This propeller pulls a 30 g toy aeroplane along at about 6 m/s, turning clockwise as seen from behind, on 6 N mm of torque that falls to 2.7 and can reach 15 when a child overwinds the rubber. It runs loose on a 1 mm wire shaft between a 3.2 mm thrust washer and the shaft's bent end, a tang that reaches 4 mm from the axis through a 2 mm bend and presses rearward with up to 12 N; the tang's seat lies 9 mm ahead of the hub's rear face, and 1.5 mm of end play is available so that the propeller can run on when the motor stops. Its axis is 96 mm above the floor with the tail up, the blades must clear the floor by 10 mm and survive hitting it, and 50,000 are needed a year.

Blades that hit the floor should bend, so the propeller is moulded in polypropylene. The floor allows 86 mm of radius; the diameter is 165 mm, with a right-hand pitch of 170 mm. The blades thin from 1.5 mm at the root to 1.2 mm.

The mould opens along the shaft and parts along the blades' edges. The gate sits on the axis, so both blades fill alike, and a drill clears it from the 1.2 mm bore.

The hub's front face is a ramp ending in a 1 mm step. The tang drives on the step and rides over the ramp when the propeller overruns, which the 1.5 mm of end play allows. A 3.4 mm counterbore clears the tang's bend, but leaves only a 1 mm rim to bear on, which 12 N may mark. The flat rear face spreads the same force at about 2 MPa.

CAD program (FreeCAD, mm):

```python
"""Propeller."""

import FreeCAD as App
import Part
from FreeCAD import Vector
from math import atan, cos, hypot, pi, radians, sin, tan

DRAFT = 1
SHAFT_D, BORE = 1, 1.2
PROP_D = 165
PROP_PITCH = 170
BLADE_CAMBER_R = 60
ROOT_EASE = 15  # keeps the blade's root from standing edge-on
BLADE_EDGE = [(0, 1.3), (19, 1.7), (32, 10.8), (56, 10.8)]  # radius, half width from the front: a Bezier curve, up to the elliptical tip
BLADE_STATIONS = [(0, 3, 1.5), (8, 4, 1.5), (18, 6.5, 1.4), (30, 10, 1.3), (45, 13, 1.2), (64, 14, 1.2), (PROP_D / 2 + 3, 14, 1.2)]
HUB_D, HUB_L, HUB_ROUND = 5.6, 9, 1.2
BLADE_Z, BLADE_RAKE = 5, 2  # root above the hub's rear face; forward lean
RAMP_H, RAMP_LEAD, RAMP_BORE = 1, 1.25, 3.4  # freewheel on the hub's face
SHAFT_BEND_R = 2


def blade_line(radius, half_width, lift=0):
    """Trailing, middle and leading point of the blade's cambered section, lifted off its middle surface."""
    angle = atan(PROP_PITCH / (2 * pi * hypot(radius, ROOT_EASE)))
    along, across = Vector(0, cos(angle), sin(angle)), Vector(0, -sin(angle), cos(angle))
    half = half_width / cos(angle)
    sag = half**2 / (2 * BLADE_CAMBER_R)
    middle = Vector(radius, 0, BLADE_Z + radius * tan(radians(BLADE_RAKE)))
    return [middle + along * (k * half) + across * (lift - k * k * sag) for k in (-1, 0, 1)]


sections = []
for *station, thickness in BLADE_STATIONS:
    face = blade_line(*station, thickness / 2)
    back = blade_line(*station, -thickness / 2)
    sections.append(
        Part.Wire(
            [
                Part.Arc(*face).toShape(),
                Part.makeLine(face[2], back[2]),
                Part.Arc(*back[::-1]).toShape(),
                Part.makeLine(back[0], face[0]),
            ]
        )
    )

widest, half_width = BLADE_EDGE[-1]
root_half = BLADE_EDGE[0][1]
trailing = Part.BezierCurve()
trailing.setPoles([Vector(x, -y, 0) for x, y in BLADE_EDGE])
tip = Part.Ellipse(Vector(widest, 0, 0), PROP_D / 2 - widest, half_width)
leading = Part.BezierCurve()
leading.setPoles([Vector(x, y, 0) for x, y in BLADE_EDGE[::-1]])
outline = Part.Face(
    Part.Wire(
        [
            trailing.toShape(),
            Part.ArcOfEllipse(tip, -pi / 2, pi / 2).toShape(),
            leading.toShape(),
            Part.makeLine(Vector(0, root_half, 0), Vector(0, -root_half, 0)),
        ]
    )
)
blade = (
    outline.extrude(Vector(0, 0, 3 * HUB_L))
    .fuse(outline.extrude(Vector(0, 0, -3 * HUB_L)))
    .common(Part.makeLoft(sections, True, False, False, 8))
)

x0, x1 = BORE / 2, BORE / 2 + HUB_D / 2
z0, z1 = HUB_L, HUB_L + RAMP_H + 0.1
ramp_profile = Part.makePolygon(
    [Vector(x0, 0, z0), Vector(x1, 0, z0), Vector(x1, 0, z1), Vector(x0, 0, z1), Vector(x0, 0, z0)]
)
helix = Part.makeHelix(RAMP_LEAD, RAMP_H + 0.05, HUB_D / 2, 0, True)
helix.translate(Vector(0, 0, HUB_L))
ramp = Part.Wire(helix.Edges).makePipeShell([ramp_profile], True, True)

# the tang's seat, against the driving step
seat = Part.makeBox(HUB_D, SHAFT_D / 2, 2 * RAMP_H, Vector(0, 0, HUB_L))

end_r = HUB_D / 2 - BLADE_Z * tan(radians(DRAFT))
hub_profile = [(0, 0), (end_r, 0), (HUB_D / 2, BLADE_Z), (end_r, HUB_L + RAMP_H), (0, HUB_L + RAMP_H), (0, 0)]
hub = Part.Face(Part.makePolygon([Vector(x, 0, z) for x, z in hub_profile])).revolve(
    Vector(0, 0, 0), Vector(0, 0, 1), 360
)
rear = min(hub.Faces, key=lambda f: f.CenterOfMass.z)
hub = hub.makeFillet(HUB_ROUND, rear.Edges)

bore = Part.makeCylinder(BORE / 2, HUB_L + RAMP_H)
counterbore_depth = RAMP_H + 0.6 * SHAFT_BEND_R  # the counterbore clears the tang's bend
counterbore = Part.makeCylinder(RAMP_BORE / 2, counterbore_depth, Vector(0, 0, HUB_L + RAMP_H - counterbore_depth))

propeller = (
    hub.cut(ramp)
    .cut(seat)
    .fuse(blade)
    .fuse(blade.rotated(Vector(0, 0, 0), Vector(0, 0, 1), 180))
    .cut(bore.fuse(counterbore))
)

result = propeller
Part.show(result)
```
